This part closes the outer side of a mower's drive wheel and gives it its look. Take the outer face of the wheel's web as zero, with distances outward. The web has five 3.9 mm holes on a 66 mm radius for 3.5 × 13 mm screws from behind; it is 3 mm thick. The wheel's rim ends at 11 mm, and there the tyre leaves a recess 202.6 mm across and 2 mm deep. In the centre an M8 shaft end reaches 12.5 mm, and its nut needs a socket. A push-in cap with a 30 mm rim covers the nut; its two fingers are 25.6 mm across, and their barbs, 26.7 mm across, catch 6.4 mm behind the rim. The wheel turns at 39 rpm in sun, rain and wet grass, and stems and stones brush it. We need 60,000 a year.

The face is seen all day in the sun, so it is moulded in ASA, which keeps its colour.

It is a disc 202 mm across and 2.4 mm thick. It rests on the rim's end and leaves 0.3 mm to the tyre all round. Five bosses reach back to the web on the 66 mm radius, each with a hole 10.5 mm deep for the 10 mm of screw that comes through. No screw shows from outside.

Five tapered windows lie between the bosses, each edged by a collar that runs 4 mm back and stiffens the cut-out disc. Panels sunk by 1.5 mm lie over the bosses; the back follows them, so the wall stays 2.4 mm thick. The bosses' holes leave 1.4 mm of skin; panels sunk by 2 mm would leave only 0.9 mm. The bosses' own walls are 2.4 mm thick too, where 60% of the panel's, 1.4 mm, is the usual limit. A boss with so thin a wall would be 5.7 mm across, and could split on a 3.5 mm screw, which wants about 7 mm. So a groove 1.5 mm wide and 1 mm deep runs round the root of each boss in the panel's back. Without it, the largest ball that fits into the root would be 2.9 mm across, 0.5 mm more than the panel's wall, and the visible face could sink there. With it, the ball is 2.5 mm across, so the root is hardly thicker than the panel.

The 26 mm centre bore passes a socket for the nut. Its ring is 6.4 mm long, which the cap's fingers grip behind. A notch at its edge lets a blade in to lift the cap.

The part in CadQuery (millimetres):

```python
"""Wheel face. Z runs outward along the axle; the outer face of the wheel's web, the brief's zero, lies at z = 20."""

import math
import cadquery as cq

MID = (3.5, 13, 2.8, 3.9, 7.4)
LEAST_DRAFT = 0.6
FACE_R = 101
WHEEL_W = 32
WINDOWS = 5
WEB_Z, FACE_SCREW_R = 17, 66


def tan(degrees):
    return math.tan(math.radians(degrees))


def polar(r, degrees):
    return r * math.cos(math.radians(degrees)), r * math.sin(math.radians(degrees))


def around(r, count, first=0):
    return [polar(r, first + k * 360 / count) for k in range(count)]


FACE_SCREWS = around(FACE_SCREW_R, WINDOWS, 36)
WINDOW = [(42, -6, 3), (88, -18, 3), (88, 18, 3), (42, 6, 3)]
CAP_CATCH = WHEEL_W - 5


def section(corners, inset=0.0, z=0.0):
    """A wire at height z: a polygon with round corners, moved inward by inset."""
    p = [cq.Vector(x, y, 0) for x, y, _ in corners]
    ends = []
    for k, corner in enumerate(corners):
        a, b = (p[k] - p[k - 1]).normalized(), (p[(k + 1) % len(p)] - p[k]).normalized()
        at = p[k] + cq.Vector(-a.y - b.y, a.x + b.x, 0) * (inset / (1 + a.dot(b)))
        r = corner[2] - inset
        half_turn = math.acos(a.dot(b)) / 2
        reach = r * math.tan(half_turn)
        ends.append((at - a * reach, at + (b - a).normalized() * (r * (1 / math.cos(half_turn) - 1)), at + b * reach))
    outline = cq.Workplane("XY", origin=(0, 0, z)).moveTo(ends[-1][2].x, ends[-1][2].y)
    for start, mid, end in ends:
        outline = outline.lineTo(start.x, start.y).threePointArc((mid.x, mid.y), (end.x, end.y))
    return outline.close().val()


def prism(corners, z0, z1, inset=0.0, draft=1.0):
    """A solid from z0 to z1, narrowing by its draft on the way."""
    wires = [section(corners, inset, z0), section(corners, inset + abs(z1 - z0) * tan(draft), z1)]
    return cq.Workplane(obj=cq.Solid.makeLoft(wires, True))


def peg(d, z0, z1, draft):
    """A round boss or hole that is d across at z0 and narrows toward z1."""
    high = abs(z1 - z0)
    return cq.Workplane(
        obj=cq.Solid.makeCone(d / 2, d / 2 - high * tan(draft), high, cq.Vector(0, 0, z0), cq.Vector(0, 0, z1 - z0))
    )


def turned(tool, degrees):
    return tool.rotate((0, 0, 0), (0, 0, 1), degrees)


back, front = WHEEL_W - 1, WHEEL_W + 1.4
panel = [(36, -9, 4), (82, -34, 5), (92, 0, 80), (82, 34, 5), (36, 9, 4)]
face = cq.Workplane("XY", origin=(0, 0, back)).circle(FACE_R).extrude(front - back)

# sunk panels between the windows
panel_back = prism(panel, back, back - 1.5, -1.4, 20)
panel_front = prism(panel, front, front - 1.5, 0, 35)
for k in range(WINDOWS):
    angle = 36 + k * 360 / WINDOWS
    face = face.union(turned(panel_back, angle)).cut(turned(panel_front, angle))

window_rim = prism(WINDOW, back, back - 4, -1.8)
window_hole = prism(WINDOW, front, back - 4)
for k in range(WINDOWS):
    angle = k * 360 / WINDOWS
    face = face.union(turned(window_rim, angle)).cut(turned(window_hole, angle))

mouth = WEB_Z + 3
groove = peg(MID[4] + 3.25, back - 1.5, back - 0.5, LEAST_DRAFT)  # leaves a groove round the boss's root, against sink marks
boss = peg(MID[4], mouth, back, -0.7)
pilot = peg(MID[2] + 0.1, mouth, mouth + 10.5, LEAST_DRAFT)  # the hole that a screw cuts its thread in
for x, y in FACE_SCREWS:
    at = (x, y, 0)
    face = face.cut(groove.translate(at)).union(boss.translate(at)).cut(pilot.translate(at))

face = face.union(peg(30, back, CAP_CATCH, 1))
face = face.cut(peg(26, front, CAP_CATCH, LEAST_DRAFT))
notch = cq.Workplane("XY", origin=(15, 0, front)).rect(5, 6).extrude(-0.9)
face = face.cut(notch)  # a blade goes in at the notch, to lift the cap

result = face
```
